You are designing the top plate of a winch pack, a box full of motors. It closes the frame, keeps it square, and is where the pack is hoisted. Five a year.

Datum: the side plates' front edges and the centreline. The side plates' inner faces are 170 mm either side. Each plate is 10 mm thick, with 5.5 mm holes at 25, 125, 225 and 355 mm, 5 mm below the top. The rear plate's front face is at 400 mm, with 5.5 mm holes on the same level at −106.4, −44.4, 17.6, 79.6 and 141.6 mm from the centreline, counted to the right as seen from the front.

The top is level with the side plates' edges. Between 180 and 277 mm the gearheads come up to 11 mm below that level. Ahead of that the motors leave 16 mm. Between 335 and 400 mm the ropes leave 17 mm. The upright plates behind the gearheads will be cut to suit your underside.

The pack weighs about 145 kg and hangs from two M8 lifting eyes with 13 mm shanks. Its centre of mass is about 240 mm from the front edges and 180 mm below the top. It works outdoors, and hands will touch it.

Between gearheads and top level there are 11 mm, so the plate can be 10 mm thick. That thickness also lets the M5 screws of sides and rear go into its edges, 12 mm deep, without corner brackets. I use bare 6061-T6, 340 by 400 mm.

The lifting eyes decide the rest. Their M8 threads stand 240 mm from the front edge, over the pack's centre of mass, and 112 mm either side of the centreline. Each eye carries 145 × 9.81 / 2 = 0.71 kN, 58 mm from the side plate. That is 41 N m, and even a strip only 100 mm wide, less the eye's hole, would bear it at 27 MPa.

So the pack hangs level. Over the slimmer motors, 95 mm from the front edge, the shanks would have more room, but the centre of mass would be 145 mm behind the eyes and some 208 mm below the tops of their rings. The pack would tip by about 35° and pull the eyes out of their rings' plane, which they are not made for. With the rings set across the pack, a two-legged sling pulls in their plane.

Over the gearheads only 1 mm is free, and a bare shank would come out 3 mm below the plate. So each eye gets a hardened 4 mm washer under its collar: its shank then reaches 13 − 4 = 9 mm down and ends inside the plate. Where a ring doesn't come tight across the pack, a thin shim goes on the washer.

The laser cuts the outline. The mill breaks the edges for the hands that touch them, and the edge holes are drilled and tapped in a jig, so that they meet the other plates.

The part in FreeCAD (millimetres):

```python
"""Pack top. Its underside is at z = 0, x runs to the right from the centreline, and the front edge is at y = -65."""

import math

import FreeCAD as App
import Part
from FreeCAD import Vector

PITCH = {2.5: 0.45, 3: 0.5, 4: 0.7, 5: 0.8, 6: 1, 8: 1.25, 10: 1.5, 12: 1.75, 16: 1.5, 20: 1.5}  # M16 and M20 are fine threads
CORE = {2.5: 2.05, 3: 2.5, 4: 3.3, 5: 4.2, 6: 5, 8: 6.8, 10: 8.5, 12: 10.2, 16: 14.5, 20: 18.5}
DRILL_POINT = 140
PACK_W, PACK_FRONT, PACK_REAR = 360, -65, 335
SIDE_T = 10
TOP_T = 10
EYE_X, EYE_Y = 112, 175  # over the pack's centre of mass; a 4 mm washer under each eye keeps its shank off the gearheads
GRID_X, GRID_PITCH = 15, 62
WINCH_MODULE = 1.5
WINCH_TEETH = (13, 38)
MESH_ANGLE = 42


def cos(degrees):
    return math.cos(math.radians(degrees))


def blind_hole(d, depth, core, core_depth, mouth, way):
    """The room of a tapped or reamed hole, with the drilled end under it."""
    point = core / 2 / math.tan(math.radians(DRILL_POINT / 2))
    room = Part.makeCylinder(d / 2, depth, mouth, -way)
    drilled = Part.makeCylinder(core / 2, core_depth, mouth, -way)
    end = Part.makeCone(core / 2, 0, point, mouth - way * core_depth, -way)
    return room.multiFuse([drilled, end])


def tapped(d, depth, mouth, way):
    return blind_hole(d, depth, CORE[d], depth + 2 * PITCH[d], mouth, way)


AFT = Vector(0, 1, 0)
MESH_DISTANCE = WINCH_MODULE * sum(WINCH_TEETH) / 2
DRUM_X = GRID_X - MESH_DISTANCE * cos(MESH_ANGLE)
INNER_X = PACK_W / 2 - SIDE_T
AISLES_X = [DRUM_X + GRID_PITCH * (k + 0.5) for k in range(-2, 3)]  # to the right of each column of drums
SIDE_SCREWS = [(Vector(side * INNER_X, y, TOP_T / 2), Vector(side, 0, 0)) for side in (-1, 1) for y in (-40, 60, 160, 290)]
REAR_TO_TOP = [(Vector(x, PACK_REAR, TOP_T / 2), AFT) for x in AISLES_X]

top = Part.makeBox(2 * INNER_X, PACK_REAR - PACK_FRONT, TOP_T, Vector(-INNER_X, PACK_FRONT, 0))
holes = [Part.makeCylinder(8 / 2, TOP_T + 2, Vector(x, EYE_Y, -1)) for x in (-EYE_X, EYE_X)]
holes += [tapped(5, 12, mouth, way) for mouth, way in SIDE_SCREWS + REAR_TO_TOP]
top = top.cut(holes)

result = top.removeSplitter()
Part.show(result)
```
